Two circuit boards lie parallel, and four of these hold the upper one, a display, over the lower one.

Measure from the lower board's front face. That board is 1.6 mm thick and lies below it. The upper board's back must sit at 5.0 mm; it is 1.2 mm thick. Both have plated 2.5 mm holes with 4 mm solder pads on their outer faces, nominally in line. Across the set, the two hole patterns can disagree by 0.26 mm, and the parts must still go together by hand.

Pushes on the display go straight down into the lower board. Keys and a connector also bend the boards, which puts up to an estimated 300 N mm into each part, greatest at the lower board. It also connects the two ground planes. Dry air, 0 to 50 °C. We need 8,000 a year.

The 5.0 mm gap has to hold whether or not solder is molten, so a 3 mm body stands between the boards with a shoulder against each. Turning both shoulders in one chucking keeps that length true. C360 brass turns freely, conducts, and takes tin over nickel for soldering.

The ends differ because their jobs do. At the lower board bending governs: a 2.3 mm foot has a section modulus of 1.19 mm³, so 300 N mm gives about 250 MPa against a yield of about 310 MPa. At 2.0 mm it would be 380 MPa and the foot would yield. The upper spigot can be 2.0 mm, and its looser fit takes up pattern error. Foot and spigot float 0.1 + 0.25 = 0.35 mm before plating, more than the 0.26 mm needed.

The foot is 3 mm long and the spigot 2.2 mm, so they stand 1.4 and 1.0 mm proud for a solder fillet. Both tips have 0.3 mm chamfers to find their holes.

The model, in CadQuery:

```python
"""Display post."""

import cadquery as cq

TAIL = 3  # length of the foot, down from the lower board's front
POST_D, POST_H, POST_CHAMFER = 3, 5, 0.3
FOOT_D = 2.3  # thick in the lower board, where a push on a key bends it most
SPIGOT_D, SPIGOT_L = 2, 2.2  # loose in the upper board, to take up the error of both hole patterns

result = (
    cq.Workplane("XY")
    .circle(FOOT_D / 2)
    .extrude(-TAIL)
    .faces(">Z")
    .workplane()
    .circle(POST_D / 2)
    .extrude(POST_H)
    .faces(">Z")
    .workplane()
    .circle(SPIGOT_D / 2)
    .extrude(SPIGOT_L)
    .faces("<Z or >Z")
    .edges()
    .chamfer(POST_CHAMFER)
)
```
